A locking ladder hinge has a fork of two shells round a notched disc. This is the fork's right half, on the −z side.

Datum: the pivot axis, with z = 0 midway between the halves.

- Stile: cavity 57 x 22 mm, centred on y = −36, beginning at x = −62. 6 mm rivets at x = −73 and −112, y = −17 and −55.
- Disc: 44 mm radius, outer face at z = −4.9. Its lugs reach 52.5 mm and pass the fork's inside corner, between shank and rim, as the hinge folds. Moving teeth beside it reach 46 mm and must be kept from fingers.
- Pivot: 8 mm tail; a 14 mm bush ends at z = −5.22.
- Pawl: slides along the 210 degree line, nose from radius 37.5 to 47. Its ears are 8 mm long and 6.35 mm thick, with flanks tapering 2.5 degrees toward the pivot. Its body needs z = −8.2.
- Spring seat: 2.28 mm plate at radius 81, with a 6 mm tab.
- Lever pin: 6 mm, at (−25, −52).
- Moment: 160 N m toward folding, 130 toward opening; outdoors; 180,000 a year.

This shape, at 180,000 a year, suits a pressing: 2.28 mm S355, pierced after forming and zinc plated. The flanged shank, 56.5 mm deep, fills the stile without spacers.

The outer face lies at z = −10.8 along the shank, which leaves room for the pawl's body. Along the rim it steps down to −7.5. A dimple at the pivot, also at −7.5, rests on the bush and sinks the rivet's closed tail. The rim's 49 mm radius covers the teeth by 3 mm.

The pawl's slot tapers with its ears, has 0.15 mm of play and ends in a round root. Bearing pressure is 160,000 / 41.5 / (8 × 2.28) = 211 MPa. The front flange is cut back to a low lip before the inside corner, where a full flange would stretch too far and block the disc's lugs. The lip ends at z = −6.2, 1.3 mm clear of them.

The weak spot is strength: by estimate, to be tested, the shell starts to yield locally at about 130 N m toward folding and 110 toward opening. A 500 MPa steel should cure both.

CAD program (CadQuery, mm):

```python
"""Right fork shell."""

from math import asin, cos, degrees, radians, sin, sqrt, tan
import cadquery as cq

PIVOT_Y = 36
STILE_GAP = 62  # from the pivot to the stile's end
FORK_T = 2.28
FACE_Z = 10.8
RIM_Z = 7.5
SLOPE, SEAM = 35, 0.2  # trimming leaves the flanges 0.1 short of the middle, so they don't meet or bear the rivets' clamping
SHANK_L, SHANK_D, FORM_L, LEAD_IN = 122, 56.5, 140, 4
FRONT_Y, BACK_Y = -PIVOT_Y + SHANK_D / 2, -PIVOT_Y - SHANK_D / 2
FORK_R, CROWN_R, DIMPLE_R = 49, 30, 10  # the fork's rim is carried out past the slider's teeth to guard them
CROWN_ARC = (-40, 145)  # beyond these angles the crown runs into the shank
FORK_NECK = 19
THROAT_R = 11
RIVET_HOLE = 6.1
RIVETS = [(x, -PIVOT_Y + y) for x in (73, 112) for y in (-19, 19)]
LIP_R, LIP_Z, RUN_OUT = 12, 6.2, (-73, -64)  # the fork's front flange runs out to a low lip before it turns
LIP_END = (-47, 12)  # the throat's edge is trimmed through here at 45 degrees
HEEL_Y = BACK_Y + 5  # the neck's edge meets the back flange
PIVOT_TAIL_D = 8
PIVOT_TAIL_HOLE = PIVOT_TAIL_D + 0.1
PAWL_ANGLE = 210
NOSE_R, STROKE = 37.5, 9.5
TAPER = 2.5  # of each flank of nose, notches and slots: it leads the pawl in, and load can't drive it out
NOTCH_PLAY = 0.15  # in notches and slots: the pawl seats on the lever's jaws before its taper can wedge
ROOT_AT, ROOT_R = 34.3, 4.2  # the round root of notches and slots
PAWL_T = 6.35
EAR_H = 8
SEAT_R = 81
SEAT_T = 2.28
TAB_W = 6
PIN_AT = (-25, -52)
PIN_D = 6
PIN_HOLE = PIN_D + 0.2


def polar(r, angle):
    return r * cos(radians(angle)), r * sin(radians(angle))


def run_of(rise):
    """How far a pressed slope runs."""
    return rise * cos(radians(SLOPE)) / sin(radians(SLOPE))


def neck(r, slant, y):
    """A tangent under the disc: where it touches, and where it reaches y."""
    x0, y0 = polar(r, 270 + slant)
    return (x0, y0), (x0 + (y - y0) * cos(radians(slant)) / sin(radians(slant)), y)


def flank(r):
    """Half the width of the seated pawl at that radius."""
    return PAWL_T / 2 - (NOSE_R + EAR_H - r) * tan(radians(TAPER))


def soften(form, low, sheet):
    """Rounds the top and the root of each slope, then the edge of the walls."""
    for z, radius in ((FACE_Z, 2.6 * sheet), (low, 3)):
        slopes = form.faces().filter(lambda f: abs(f.normalAt().z - cos(radians(SLOPE))) < 0.01)
        form = slopes.edges().filter(lambda e: abs(e.Center().z - z) < 0.01).fillet(radius)
    walls = form.faces().filter(lambda f: abs(f.normalAt().z) < 0.01)
    return walls.edges().filter(lambda e: e.Center().z > low - 0.1).fillet(2 * sheet)


def fork_form():
    """The outside of a fork shell before it is trimmed: flanged shank, raised crown, dimple."""
    rise = FACE_Z - RIM_Z
    r = CROWN_R + run_of(rise)
    back, front = (polar(r, angle) for angle in CROWN_ARC)
    end, rim, lip = -FORM_L, FORK_R + 20, LIP_R - STILE_GAP
    plan = (
        cq.Workplane("XY", origin=(0, 0, -5))
        .polyline([(end, BACK_Y), (rim, BACK_Y), (rim, rim), (lip, rim), (lip, FRONT_Y), (end, FRONT_Y)])
        .close()
        .extrude(FACE_Z + 5)
        .edges("|Z")
        .fillet(LIP_R)
    )

    throat_x, throat_y = polar(r + THROAT_R, CROWN_ARC[1])
    mid_x, mid_y = polar(THROAT_R, (CROWN_ARC[1] + 450) / 2)
    blend = (throat_x, throat_y - THROAT_R)
    tail_x, tail_y = polar(250, CROWN_ARC[0] - 90)
    crown = (
        cq.Workplane("XY", origin=(0, 0, RIM_Z))
        .moveTo(*back)
        .threePointArc((0, r), front)
        .threePointArc((throat_x + mid_x, throat_y + mid_y), blend)
        .lineTo(blend[0] - 200, blend[1])
        .lineTo(back[0] + tail_x, back[1] + tail_y)
        .close()
        .extrude(rise, taper=90 - SLOPE)
    )
    base = cq.Workplane("XY", origin=(0, 0, RIM_Z - 20)).box(600, 600, 20, centered=(True, True, False))
    dimple = cq.Solid.makeCone(DIMPLE_R, DIMPLE_R + run_of(rise), rise, cq.Vector(0, 0, RIM_Z))
    form = plan.intersect(crown.union(base)).cut(cq.Workplane(obj=dimple))
    return soften(form, RIM_Z, FORK_T)


def fork_outline():
    touch, heel = neck(FORK_R, FORK_NECK, HEEL_Y)
    x, y = LIP_END
    throat = polar(FORK_R, 225 - degrees(asin((y - x) / (FORK_R * sqrt(2)))))
    outline = (
        cq.Workplane("XY", origin=(0, 0, SEAM / 2))
        .moveTo(*touch)
        .threePointArc(polar(FORK_R, 45), throat)
        .lineTo(x - 10, y - 10)
        .lineTo(-SHANK_L, y - 10)
        .lineTo(-SHANK_L, BACK_Y - 5)
        .lineTo(heel[0], BACK_Y - 5)
        .lineTo(*heel)
        .close()
        .extrude(FACE_Z)
    )
    for corner, radius in ((heel, 4), (throat, 8)):
        nearest = cq.selectors.NearestToPointSelector((*corner, FACE_Z / 2))
        outline = outline.edges("|Z").edges(nearest).fillet(radius)
    return outline


def notch(end):
    """A notch or slot for the pawl, out to that radius."""
    corners = [(r, side * (flank(r) + NOTCH_PLAY / 2)) for r, side in ((ROOT_AT, -1), (end, -1), (end, 1), (ROOT_AT, 1))]
    root = cq.Workplane("XY").moveTo(ROOT_AT, 0).circle(ROOT_R).extrude(FACE_Z + 1)
    return (
        cq.Workplane("XY")
        .polyline(corners)
        .close()
        .extrude(FACE_Z + 1)
        .edges("|Z and >X")
        .fillet(3)
        .union(root)
    )


def fork_holes(pivot_hole):
    seat = (
        cq.Workplane("XY")
        .moveTo(SEAT_R + SEAT_T / 2, 0)
        .rect(SEAT_T + 0.2, TAB_W + 0.2)
        .extrude(FACE_Z + 1)
    )
    pawl = notch(NOSE_R + EAR_H + STROKE + 1.6).union(seat).rotate((0, 0, 0), (0, 0, 1), PAWL_ANGLE)
    pivot = cq.Workplane("XY").circle(pivot_hole / 2).extrude(FACE_Z + 1)
    pin = cq.Workplane("XY").moveTo(*PIN_AT).circle(PIN_HOLE / 2).extrude(FACE_Z + 1)
    rivets = (
        cq.Workplane("XY")
        .pushPoints([(-x, y) for x, y in RIVETS])
        .circle(RIVET_HOLE / 2)
        .extrude(FACE_Z + 1)
    )
    return pawl.union(pivot).union(pin).union(rivets)


def pressed(form, outline, holes, sheet):
    lead_in = (  # lead-in to the stile
        cq.Workplane("XY")
        .pushPoints([(-SHANK_L, BACK_Y), (-SHANK_L, FRONT_Y)])
        .polygon(4, 2 * LEAD_IN)
        .extrude(FACE_Z + 1)
    )
    return form.solids().faces("<Z").shell(-sheet).intersect(outline).cut(holes).cut(lead_in)


def fork_shell(pivot_hole):
    (start, end), x = RUN_OUT, LIP_END[0]
    run_out = (  # the front flange runs out
        cq.Workplane("XZ")
        .polyline([(start, 0), (x, 0), (x, LIP_Z), (end, LIP_Z)])
        .close()
        .extrude(PIVOT_Y, both=True)
    )
    return pressed(fork_form(), fork_outline(), fork_holes(pivot_hole), FORK_T).cut(run_out)


result = fork_shell(PIVOT_TAIL_HOLE).mirror("XY")
```
